At the nose of a small racing drone, two posts hold the lower and upper deck 25 mm apart and take the blows on the nose in a head-on crash. Each is joined to the decks, 3.2 mm thick below and 1.6 mm above, by an M3 x 8 screw at either end, and the edge of an upright camera plate stands only 2.6 mm behind the post's axis. They get grass and grit on them, are tightened by hand tools, and 4,000 are needed a year.

With 2.6 mm from axis to camera plate, the post can't be a common 5 mm hexagon, whose corners reach 2.9 mm. It is round, 4.9 mm across, which leaves 0.15 mm to the plate and, under the knurl, 0.85 mm of wall round the M3 thread.

A smooth round post would turn with its screw, so a crossed knurl, 0.1 mm deep, gives fingers or pliers a hold.

Turning from 6061-T6 bar makes outside, end faces and threads on one machine, and black anodising protects the surface. The screws enter 4.8 mm below and 6.4 mm above. Both threads are 8 mm deep, so the same screw fits either end. With their drilled tips, the two holes leave 5.5 mm of solid metal in the middle. Small chamfers of 0.2 mm break the end edges and keep most of the face for the decks.

The part in FreeCAD (millimetres):

```python
"""Nose standoff."""

import FreeCAD as App
import Part
from FreeCAD import Vector

DOWN = Vector(0, 0, -1)
M3_PITCH = 0.5
THREAD_RUNOUT = 2
STANDOFF_L = 25
NOSE_POST_D = 4.9
POST_THREAD_L = 8
POST_CHAMFER = 0.2
KNURL_TEETH, KNURL_ROWS, KNURL_ANGLE, KNURL_DEEP = 12, 11, 30, 0.1


def tapped_hole(d, pitch, length):
    """The room of a blind thread from z = 0 down, with the end of its drilled core."""
    core, end = d - pitch, length + THREAD_RUNOUT * pitch
    hole = Part.makeCylinder(d / 2, length, Vector(0, 0, 0), DOWN)
    drilled = Part.makeCylinder(core / 2, end - length, Vector(0, 0, -length), DOWN)
    tip = Part.makeCone(core / 2, 0, 0.3 * core, Vector(0, 0, -end), DOWN)
    return hole.multiFuse([drilled, tip]).removeSplitter()


def standoff(d, thread, pitch):
    """Plain outside, tapped from both ends."""
    post = Part.makeCylinder(d / 2, STANDOFF_L)
    post = post.makeChamfer(POST_CHAMFER, [e for e in post.Edges if isinstance(e.Curve, Part.Circle)])
    hole = tapped_hole(thread, pitch, POST_THREAD_L)
    top = hole.translated(Vector(0, 0, STANDOFF_L))
    bottom = hole.rotated(Vector(0, 0, 0), Vector(1, 0, 0), 180)
    return post.cut(top).cut(bottom)


x, z = NOSE_POST_D / 2 - KNURL_DEEP, -NOSE_POST_D / 3
nick = Part.Face(Part.makePolygon([
    Vector(x, 0, z),
    Vector(x + 2 * KNURL_DEEP, -2 * KNURL_DEEP, z),
    Vector(x + 2 * KNURL_DEEP, 2 * KNURL_DEEP, z),
    Vector(x, 0, z),
])).extrude(Vector(0, 0, 2 * NOSE_POST_D / 3))

nicks = []
for k in range(KNURL_ROWS):
    row = Vector(0, 0, (k + 1) * STANDOFF_L / (KNURL_ROWS + 1))
    for tooth in range(KNURL_TEETH):
        around = App.Rotation(Vector(0, 0, 1), tooth * 360 / KNURL_TEETH)
        for angle in (KNURL_ANGLE, -KNURL_ANGLE):
            tilt = App.Rotation(Vector(1, 0, 0), angle)
            nicks.append(nick.transformed(App.Placement(row, around * tilt).toMatrix()))

post = standoff(NOSE_POST_D, 3, M3_PITCH)
result = post.cut(nicks).removeSplitter()
Part.show(result)
```
